Design the back half of the belly housing for a walking aid; it carries two drives and the main board. Datum: the flat joint with the front cover is z = 0, x across, y up, your part behind. When worn, the joint leans back 25°, its top toward the wearer, so the lower part of your back wall faces down.

The cover's rim ends at x = ±114. It runs from y = 17 to -32 in the middle and 43.5 to -35 at x = ±108. Between these it curves through 18.3 and -32.3 at x = ±18, 22 and -33.2 at ±36, 26.7 and -34.6 at ±54, 32 and -36.8 at ±72, and 37.7 and -38.5 at ±90. Its screw posts stand at (±34, 16), (±35, -27.5), (±66, 25.7), (±66, -30), (±100, 35.5) and (±107.6, -27).

The drives are 46 mm barrels on the line y = z = 0, but only 43 mm across inward of x = ±74. Their flanges are 6 mm thick and reach from x = ±79.5 to ±103.5 and out to y = ±31.7. They rest at z = -3, with M3 holes at x = ±84 and ±95, y = ±27.4. Their 37 mm noses leave through the ends. They twist against each other with 12 N m.

The board's underside is at z = -3.4, with holes at (±25.5, 9.5) and (±25.5, -23.5). A 13 mm grommet enters the end at x = +114, at y = 15, z = -22. Keep within 40 mm depth. About 9 W must escape; expect sweat. 2,000 a year.

The shell has to work as half of a torsion tube, and it has many posts and wells, so I mould it in PC-ABS with 2.2 mm walls.

The tube encloses roughly 2,000 mm² in the middle, so 12 N m gives a shear of 12,000/(2 × 2,000) = 3 N/mm along the seam. Screws in clearance holes would let the halves slip. The lip therefore carries 34 tapered teeth, which reach 3.5 mm past the joint and wedge into the cover.

Each drive pulls on its screws with 12/(0.0548 × 2) = 110 N. They go into threaded inserts in 7.6 mm bosses, ribbed to the flanks. The board sits on four posts with 1.7 mm pilot holes for tapping screws.

The cover's twelve screws come from behind, with their heads in wells in the flanks. At their full 1.4 mm, the walls of the wells at (±100, 35.5) would reach in to y = 31.6 and foul the drives' flanges by 0.1 mm. Their inner ends are therefore cut flat at y = 32, from the joint down to z = -3.5; that clears the flanges by 0.3 mm and leaves 1 mm of wall. Twenty-four slots of 2 x 7 mm underneath let heat out and water drain. The ends are open for the noses, and a notch from the rim takes the grommet.

The part in CadQuery (millimetres):

```python
"""Rear shell. Carries both drives and the main board."""

import math
import cadquery as cq

SIDES = (1, -1)
CLEARANCE = {2: 2.2, 2.2: 2.4, 2.5: 2.9, 3: 3.4, 5: 5.5}
PILOT, BOSS_D = 1.7, 4.4  # for 2.2 tapping screws
INSERT_D = 4
INSERT_HOLE = 4.06
WALL = 2.2
END_RADIUS, DRAFT = 6, 0.75
SHUT_OFF = 3  # the draft of notches and edges at which the halves of a mould meet
SKIN_ROWS = [(0, 17, -3, -32, 35, 23), (18, 18.3, -3.4, -32.3, 35, 24), (36, 22, -4.4, -33.2, 35.5, 27), (54, 26.7, -5.6, -34.6, 36, 30),
             (72, 32, -6.8, -36.8, 37, 32.5), (90, 37.7, -7.5, -38.5, 36, 34), (108, 43.5, -7, -35, 29.5, 35)]
END_TAPER = (0, 0, 1.5, -2.5, 0)  # the bottom and the front go on falling away through the rounded end
REAR_CURVE = [(0, 0), (0.012, 0.9), (0.2, 1.2), (0.7, 1.15), (0.988, 0.8), (1, 0)]
SHELL_END = SKIN_ROWS[-1][0] + END_RADIUS
LIP_HEIGHT = 1.4
TOOTH, TEETH = (5, 3.5, 80), [0] + [s * x for s in SIDES for x in (10, 18, 26, 42, 50, 58, 74, 82)]  # on the lip: length, height, flank angle
SHELL_SCREWS = [(s * x, y) for s in SIDES for x, y in ((34, 16), (35, -27.5), (66, 25.7), (66, -30), (100, 35.5))]
CAP_SCREW = (107.6, -27)
WELL_D, WELL_WALL, WELL_FLOOR = 5, 1.4, 2
CABLE_ENTRY = (15, -22)  # Y, Z in the end at +X
VENT, VENTS = (2, 7), [(s * x, -26.5) for s in SIDES for x in (*range(2, 19, 4), *range(43, 60, 4), 73, 77)]  # underneath, clear of the wearer; they also drain
MAIN_BOARD_Z = -3.4
MAIN_SCREWS = [(s * 25.5, y) for s in SIDES for y in (9.5, -23.5)]
NOSE_D = 37
WING_T = 6
WING_SCREWS = [(x, s * 27.4) for x in (84, 95) for s in SIDES]
GROMMET = (3.6, 11, 13, 1.2)  # bore, groove, flange, its thickness


def placed(shape, at):
    """Copies of a shape at the given spots."""
    return cq.Workplane(obj=cq.Compound.makeCompound([shape.moved(cq.Location((x, y, 0))) for x, y in at]))


def pad(width, height, radius, z0, z1, draft, at):
    """Rounded rectangles extruded from z0 to z1; a positive draft narrows them on the way."""
    outline = cq.Sketch().rect(width, height)
    if radius:
        outline = outline.vertices().fillet(radius)
    plane = cq.Plane(origin=(0, 0, z0), xDir=(1, 0, 0), normal=(0, 0, z1 - z0))
    shape = cq.Workplane(plane).placeSketch(outline).extrude(abs(z1 - z0), taper=draft)
    return placed(shape.val(), at)


def post(d, z0, z1, draft, at):
    """Round bosses or holes, d across at z0; a positive draft narrows them toward z1."""
    far = d - 2 * abs(z1 - z0) * math.tan(math.radians(draft))
    shape = (
        cq.Workplane("XZ")
        .polyline([(0, z0), (d / 2, z0), (far / 2, z1), (0, z1)])
        .close()
        .revolve(360, (0, 0, 0), (0, 1, 0))
    )
    return placed(shape.val(), at)


def skin_section(row, inset, lean=0):
    x, top, ridge, bottom, front, rear = row
    tilt = math.radians(lean)
    plane = cq.Plane(origin=(x, 0, 0), xDir=(0, 1, 0), normal=(math.cos(tilt), 0, -math.sin(tilt)))
    points = [(top - inset + (bottom - top + 2 * inset) * u, (inset - rear) * v) for u, v in REAR_CURVE]
    return cq.Workplane(plane).bezier(points).close().val()


def skin(inset=0):
    """The rear half of the housing as a solid, inset from its outside."""
    last, radius = SKIN_ROWS[-1], END_RADIUS - inset
    turns = [math.radians(a) for a in range(0, 81, 16)]
    rows = [(-x, *rest) for x, *rest in SKIN_ROWS[:0:-1]] + SKIN_ROWS
    body = cq.Workplane(obj=cq.Solid.makeLoft([skin_section(row, inset) for row in rows]))
    for side in SIDES:
        sections = []
        for a in turns:
            share = math.sin(a) / math.sin(turns[-1])
            sizes = [size + step * share * radius / END_RADIUS for size, step in zip(last[1:], END_TAPER)]
            row = (side * (last[0] + radius * share), *sizes)
            sections.append(skin_section(row, inset + radius * (1 - math.cos(a)), side * DRAFT * share))
        body = body.union(cq.Workplane(obj=cq.Solid.makeLoft(sections)))
    return body


def rim(inset, height):
    """The housing's outline in the seam's plane, extruded upward."""
    face = max(skin(inset).faces(">Z").vals(), key=lambda f: f.Area())
    return cq.Workplane(obj=cq.Solid.extrudeLinear(face, cq.Vector(0, 0, height)))


def comb():
    """The lip seen from the side. The housing carries one drive's torque to the other as a tube: these teeth wedge into the front shell and take the seam's shear."""
    length, height, flank = TOOTH
    slope = math.tan(math.radians(flank))
    foot, tip = length / 2 - LIP_HEIGHT / slope, length / 2 - height / slope
    end = 1.5 * SHELL_END
    points = [(-end, 0), (-end, LIP_HEIGHT)]
    for x in sorted(TEETH):
        points += [(x - foot, LIP_HEIGHT), (x - tip, height), (x + tip, height), (x + foot, LIP_HEIGHT)]
    points += [(end, LIP_HEIGHT), (end, 0)]
    return cq.Workplane("XZ").polyline(points).close().extrude(60, both=True)


def nose_opening(side):
    return (
        cq.Workplane("YZ", origin=(side * (SHELL_END - 5), 0, 0))
        .circle((NOSE_D + 0.6) / 2)
        .extrude(side * 15)
    )


def lead_notch():
    """The way in for the belt lead and its grommet."""
    side, floor, top = GROMMET[2] / 2 + 0.5, -GROMMET[2] / 2 - 0.5, TOOTH[1] - CABLE_ENTRY[1]
    wide = side + (top - floor) * math.tan(math.radians(SHUT_OFF))
    notch = (
        cq.Sketch()
        .polygon([(-side, floor), (side, floor), (wide, top), (-wide, top), (-side, floor)])
        .vertices("<Y")
        .fillet(side - 0.3)
    )
    return cq.Workplane("YZ", origin=(SHELL_END + 10, *CABLE_ENTRY)).placeSketch(notch).extrude(-14)


ALL_SHELL_SCREWS = SHELL_SCREWS + [(s * CAP_SCREW[0], CAP_SCREW[1]) for s in SIDES]
DRIVE_SCREWS = [(s * x, s * y) for s in SIDES for x, y in WING_SCREWS]


def screw_wells(larger, floor):
    """Notches in the rear shell's flanks, in which the heads of its screws lie."""
    width, reach = WELL_D + 2 * larger, 14
    return pad(width, width + reach, width / 2 - 0.2, -floor, -40, -1,
               [(x, y + math.copysign(reach / 2, y)) for x, y in ALL_SHELL_SCREWS])


inside = (
    screw_wells(WELL_WALL, 0)
    .cut(pad(10, 2, 0, -WING_T / 2 - 0.5, 1, -0.5, [(s * 100, 31) for s in SIDES]))  # cuts the outer wells flat at y = 32, clear of the drives' flanges
    .union(pad(6, 16, 0, 0, -40, -1, [(s * (CAP_SCREW[0] + 5), CAP_SCREW[1] - 5.5) for s in SIDES]))  # joins the last wells to the end walls
    .union(post(2 * INSERT_D - 0.4, -WING_T / 2, -40, -DRAFT, DRIVE_SCREWS))
    .union(pad(1.4, 12, 0, -WING_T / 2 - 1, -40, -0.5, [(x, y + math.copysign(9, y)) for x, y in DRIVE_SCREWS]))  # ribs to the flanks
    .cut(post(INSERT_HOLE, -WING_T / 2, -40, 0.7, DRIVE_SCREWS))
    .union(post(BOSS_D, MAIN_BOARD_Z, -40, -DRAFT, MAIN_SCREWS))
    .intersect(skin(WALL * 0.75))
)

lip = (
    rim(WALL / 2 + 0.1, 2 * TOOTH[1])
    .cut(rim(WALL - 0.05, 2 * TOOTH[1]))
    .intersect(comb())
)

shell = (
    skin()
    .cut(skin(WALL))
    .union(inside)
    .union(lip)
    .cut(screw_wells(0, WELL_FLOOR))
    .cut(post(CLEARANCE[2.2], 1, -WELL_FLOOR - 1, 0, ALL_SHELL_SCREWS))
    .cut(post(PILOT, MAIN_BOARD_Z, MAIN_BOARD_Z - 6, 0, MAIN_SCREWS))
    .cut(pad(*VENT, 0.9, -6, -40, -0.5, VENTS))
    .cut(nose_opening(1))
    .cut(nose_opening(-1))
    .cut(lead_notch())
)

result = shell
```
